- The driven belt pulley of a robot's last axis, on the end of a thin steel shaft.
- Datum: the wrist's centre, z along the shaft.
- Shaft: 10 mm, ending at z = 130.5 with an M4 thread in its end. A key 3 wide and 6 long, with round ends, lies at z = 123.7 to 129.7; its top is 6.2 from the axis.
- Belt: HTD, 3 mm pitch, 9 wide, between z = 124 and 134, from a motor pulley with 18 teeth; the ratio is 4 to 1.
- The motor pulley has a flange on the low side; this one guides the belt on the high side.
- Another pulley, 52 across, turns at its own speed just below and ends at z = 122.5. A cover lies at z = 136.5.
- Torque 1.9 N m rated, 3.2 N m peak, reversing.
- 400 a year.

Four times 18 gives 72 teeth and an outside diameter of 68 mm. Only 14 mm lies between the lower pulley and the cover, so the hub is sunk inside the toothed rim. The bore is 7 mm deep and ends on a 2 mm web, which rests on the shaft's end. One M4 button-head screw clamps it there, with its 2.2 mm head in a recess 2.5 mm deep, so nothing stands above z = 135. The 4 mm head of a cap screw would touch the cover.

The hub's lower face is at z = 123.5, 1 mm clear of the pulley below. The key carries the torque. Its round ends leave 3 mm of straight side: 3.2 / 0.005 = 640 N on about 1.2 x 3 mm, or 178 MPa at the peak. 6061-T6 yields at about 240 MPa, so it bears this with a third in hand.

The piece is turned from bar, and grooves and keyway are milled. A single flange, 74 mm across and 1 mm thick, guides the belt on the high side. The low side is open, so that pulley and belt can go on together.

The model, in CadQuery:

```python
"""Pulley A6."""

import math
import cadquery as cq

TEETH, PITCH, WIDTH = 72, 3, 10
GROOVE_DEPTH, BOTTOM_R, FLANK, TIP_R = 1.28, 1, 9, 0.25  # ISO 13050, H profile: the radii at bottom and tip, and the flank's flare in degrees


def polar(r, angle, centre=(0, 0)):
    return (centre[0] + r * math.cos(math.radians(angle)), centre[1] + r * math.sin(math.radians(angle)))


PULLEY_R = TEETH * PITCH / 2 / math.pi - 0.38  # outside radius of an HTD pulley
TEETH_AT = 124  # where the belt's teeth begin
CROSS_SHAFT_END = 130.5


def groove_side():
    """One side of the groove that lies on the x axis: the centres of its bottom and of its tip's rounding, and the direction across its flank."""
    bottom = (PULLEY_R - GROOVE_DEPTH + BOTTOM_R, 0)
    start, along = polar(BOTTOM_R + TIP_R, -FLANK - 90, bottom), polar(1, -FLANK)
    ahead = start[0] * along[0] + start[1] * along[1]
    flank = math.sqrt(ahead ** 2 + (PULLEY_R - TIP_R) ** 2 - math.hypot(*start) ** 2) - ahead
    return bottom, polar(flank, -FLANK, start), -FLANK - 90


def grooved(blank):
    """Cuts the grooves: each has a round bottom, flared flanks and rounded tips."""
    bottom, tip, normal = groove_side()
    outward = math.degrees(math.atan2(tip[1], tip[0]))
    side = [
        polar(BOTTOM_R, normal, bottom),
        *[polar(TIP_R, angle, tip) for angle in (normal + 180, (normal + 180 + outward) / 2, outward)],
        polar(PULLEY_R + 1, outward),
    ]
    other = [(u, -v) for u, v in side]
    gap = (
        cq.Workplane("XY", origin=(0, 0, TEETH_AT))
        .moveTo(*side[0])
        .lineTo(*side[1])
        .threePointArc(side[2], side[3])
        .lineTo(*side[4])
        .lineTo(*other[4])
        .lineTo(*other[3])
        .threePointArc(other[2], other[1])
        .lineTo(*other[0])
        .threePointArc(polar(BOTTOM_R, 180, bottom), side[0])
        .close()
        .extrude(WIDTH)
        .val()
    )
    gaps = cq.Workplane("XY").polarArray(0, 0, 360, TEETH).eachpoint(lambda loc: gap.moved(loc))
    return blank.cut(gaps)


TEETH_END = TEETH_AT + WIDTH
PULLEY_TOP = TEETH_END + 1
PULLEY_SCREW_AT = CROSS_SHAFT_END + 2
RIM_R = round(PULLEY_R) + 3
BORE_R, BORE_CHAMFER = 5.02, 0.3
RECESS_R, RECESS_CHAMFER = 8, 0.4

PULLEY_PROFILE = [
    (2.25, CROSS_SHAFT_END),
    (BORE_R, CROSS_SHAFT_END),
    (BORE_R, TEETH_AT - 0.5 + BORE_CHAMFER),
    (BORE_R + BORE_CHAMFER, TEETH_AT - 0.5),
    (12, TEETH_AT - 0.5),
    (12, TEETH_AT),
    (PULLEY_R, TEETH_AT),
    (PULLEY_R, TEETH_END),
    (RIM_R, TEETH_END),
    (RIM_R, PULLEY_TOP),
    (RECESS_R + RECESS_CHAMFER, PULLEY_TOP),
    (RECESS_R, PULLEY_TOP - RECESS_CHAMFER),
    (RECESS_R, PULLEY_SCREW_AT),
    (2.25, PULLEY_SCREW_AT),
]
blank = cq.Workplane("XZ").polyline(PULLEY_PROFILE).close().revolve(360, (0, 0, 0), (0, 1, 0))

keyway = (
    cq.Workplane("XY", origin=(3.95, 0, CROSS_SHAFT_END - 8))
    .placeSketch(cq.Sketch().rect(7.9, 3).vertices().fillet(1.499))
    .extrude(8)
)

result = grooved(blank.cut(keyway))
```
